A round cleaning robot needs a cover for its deck, lifted off by hand to reach the dust bin. The datum is the robot's axis at the deck's upper face. Along the rear the recess is 164.5 mm in radius at the deck and slopes out to 169.5 at its rim, 2 mm up; in front a bumper of 166.5 mm inner radius moves in by 3. Its top is 2.5 mm above the deck, and the cover should lie flush. A sensor turret 46 mm ahead has a foot 80 mm across and 1.4 mm high. Two keys, 103 and 123 mm ahead, share a round-ended pad 21 mm wide that rises flush with the skin. Magnets of 6 x 2 mm sit in 9.3 mm holes in the deck, their faces 2 mm below the datum: one 146 mm behind, two 95 mm ahead and 110 to either side. From 2.5 mm ahead of the axis to 70.5 behind it, the deck has an opening 113 mm wide for the bin, whose lid lies 0.1 mm below the datum. People press on it and wipe it with household cleaner. Make 60,000 a year.

It is a visible plate that comes off often, so I want no latch to break. Three matching magnets, glued into 9 mm bosses under the plate, meet those in the deck. The bosses drop into the deck's holes and so also locate the cover. Three points cannot rock.

The plate is 2 mm of moulded ABS, 163 mm in radius, which leaves a gap of 3.5 mm in front, more than the bumper moves, and 2.75 at the rear, measured at the plate's underside; the recess's slope widens it upward. It stands 0.5 mm above the deck; a hand pressing on it bends it only that far before the deck carries it. Over the bin it bends 0.6 mm before it meets the bin's lid.

The turret's hole is 81 mm across and opens to 84 at the top. The key slot is 21.4 mm wide, so it does not drag on the pad. A notch at the rear edge, 39 mm wide and 6 deep, takes a fingertip. The outer rim is rounded by 1.2 mm.

CAD program (CadQuery, mm):

```python
"""Top lid. The origin lies on the floor under the robot's centre, and ahead is -y; the brief's datum is at z = 79.5. DECK_Z is the deck's underside."""

import cadquery as cq


def both(*points):
    """The points and their mirror images about x = 0."""
    return [(side * x, y) for x, y in points for side in (1, -1)]


MAGNET_D = 6
MAGNET_H = 2
TOP_Z = 82
DECK_Z = 77.5
LID_Z = 80
LID_R = 163
TURRET = (0, -46)
KEYS, KEY_D = ((0, -123), (0, -103)), 21
LID_MAGNETS = ((0, 146), *both((110, -95)))

lid = (
    cq.Workplane("XY", origin=(0, 0, LID_Z))
    .circle(LID_R)
    .extrude(TOP_Z - LID_Z)
    .faces(">Z")
    .edges()
    .fillet(1.2)
)

deck = cq.Workplane("XY", origin=(0, 0, DECK_Z)).pushPoints(LID_MAGNETS)
lid = lid.union(deck.circle((MAGNET_D + 3) / 2).extrude(LID_Z - DECK_Z))
lid = lid.cut(deck.circle((MAGNET_D + 0.1) / 2).extrude(MAGNET_H))

turret = (
    cq.Workplane("XZ", origin=(*TURRET, 0))
    .polyline([(0, LID_Z), (40.5, LID_Z), (40.5, LID_Z + 0.8), (42, TOP_Z), (0, TOP_Z)])
    .close()
    .revolve(360, (0, 0, 0), (0, 1, 0))
)
lid = lid.cut(turret)

(key_x, key_y0), (_, key_y1) = KEYS
keys = (
    cq.Workplane("XY", origin=(0, 0, LID_Z))
    .center(key_x, (key_y0 + key_y1) / 2)
    .slot2D(key_y1 - key_y0 + KEY_D + 0.4, KEY_D + 0.4, 90)
    .extrude(TOP_Z - LID_Z)
)
lid = lid.cut(keys)

# finger notch
notch = (
    cq.Workplane("XY", origin=(0, 0, LID_Z))
    .center(0, LID_R + 2)
    .slot2D(24 + 16, 16)
    .extrude(TOP_Z - LID_Z)
)
lid = lid.cut(notch)

result = lid
```
